One block has to feed five solenoid valves with air at 4.5 bar and collect their exhaust. It hangs under a back plate inside a closed box.

Datum: the valve face, Y = 0 on the valves' supply ports, Z toward the back plate, X as in the box.
- Valves, 11 mm wide, at X 128, 141, 154, 167 and 180. Each has M2.5 screws at Y ±17, which reach 6 mm into the block.
- Ports, 3 mm: supply at Y 0. The first two valves exhaust at Y 11, the last two at Y 11 and −11. The third must find no exhaust, or it would vent the vacuum line.
- Supply fitting: G1/8, from the high-X end. Two silencers, G1/8, at the low-X end.
- Back plate: M4 screws at X 171 and 184, Y 20, reaching 5.2 mm in.

Room: X 100 to 205, Y −30 to 29, 25 mm high. The air is dry and filtered. 150 blocks a year.

Three straight drillings can serve all five valves, so this is a plain block of 6061-T6, milled and cross-drilled. No mould or bonded layers are needed at 150 a year.

A 6 mm supply gallery comes in from one end at Y 0. Two 6 mm exhaust galleries come from the other end at Y ±11. All three stop blind, 3 mm past the last valve they serve, so there are no plugs to leak. Their mouths are tapped G1/8. From the valve face, 3 mm holes go up to the galleries, and the third valve gets only its supply hole.

The block is 76 x 47 x 18 mm. The height leaves 4 mm of metal above and below the G1/8 threads. The wall between an exhaust gallery and the valve screws is about 2.2 mm, which is plenty at 4.5 bar. The screws from valves and back plate enter from opposite faces and don't meet.

The part in build123d (millimetres):

```python
"""Manifold. Its origin is on the valve face, under the supply gallery, at X = 0 of the box."""

from build123d import *

UP = (0, 0, 1)
DOWN = (0, 0, -1)
FAR = (1, 0, 0)
NEAR = (-1, 0, 0)
PITCH = {2: 0.4, 2.5: 0.45, 3: 0.5, 4: 0.7, 5: 0.8, 6: 1, 8: 0.75, 9.73: 0.907, 16: 1.5}  # M8 and M16 are fine; 9.73 is G1/8
CORE = {2: 1.6, 2.5: 2.05, 3: 2.5, 4: 3.3, 5: 4.2, 6: 5, 8: 7.25, 9.73: 8.8, 16: 14.5}
G18 = 9.73
MANIFOLD_SCREWS = [(171, 73), (184, 73)]
MANIFOLD_X, MANIFOLD_Y, MANIFOLD_H = (116, 192), (32, 79), 18
GALLERY_Y, GALLERY_STEP, GALLERY_D, PORT_D = 53, 11, 6, 3
STATION_X, STATION_PITCH = 128, 13
STATIONS = [STATION_X + STATION_PITCH * k for k in range(5)]  # support air, vacuum, blow-off, turn, stroke
STATION_GALLERIES = [(0, 1), (0, 1), (0,), (-1, 0, 1), (-1, 0, 1)]  # 0 is the supply; the blow-off valve gets no exhaust, which would spoil the vacuum
VALVE_SCREW_Y = 17


def block(x, y, z, mode=Mode.ADD):
    with Locations((min(x), min(y), min(z))):
        Box(abs(x[1] - x[0]), abs(y[1] - y[0]), abs(z[1] - z[0]), align=Align.MIN, mode=mode)


def boss(points, way, d, length, mode=Mode.ADD):
    with Locations(*[Plane(p, z_dir=way) for p in points]):
        Cylinder(d / 2, length, align=(Align.CENTER, Align.CENTER, Align.MIN), mode=mode)


def drill(points, way, d, depth):
    boss(points, way, d, depth, Mode.SUBTRACT)


def tap(points, way, m, depth):
    """A blind tapped hole; the core hole runs on under the thread."""
    drill(points, way, m, depth)
    drill(points, way, CORE[m], depth + 1.6 * PITCH[m])


y, mid = [v - GALLERY_Y for v in MANIFOLD_Y], MANIFOLD_H / 2
exhausts = [(MANIFOLD_X[0], side * GALLERY_STEP, mid) for side in (-1, 1)]
with BuildPart() as manifold:
    block(MANIFOLD_X, y, (0, MANIFOLD_H))
    tap([(MANIFOLD_X[1], 0, mid)], NEAR, G18, 7)
    drill([(MANIFOLD_X[1], 0, mid)], NEAR, GALLERY_D, MANIFOLD_X[1] - STATIONS[0] + 3)
    tap(exhausts, FAR, G18, 7)
    drill(exhausts, FAR, GALLERY_D, STATIONS[-1] - MANIFOLD_X[0] + 3)
    drill([(x, k * GALLERY_STEP, 0) for x, galleries in zip(STATIONS, STATION_GALLERIES) for k in galleries], UP, PORT_D, mid)
    tap([(x, side * VALVE_SCREW_Y, 0) for x in STATIONS for side in (-1, 1)], UP, 2.5, 6.8)
    tap([(x, y - GALLERY_Y, MANIFOLD_H) for x, y in MANIFOLD_SCREWS], DOWN, 4, 6.5)

result = manifold.part
```
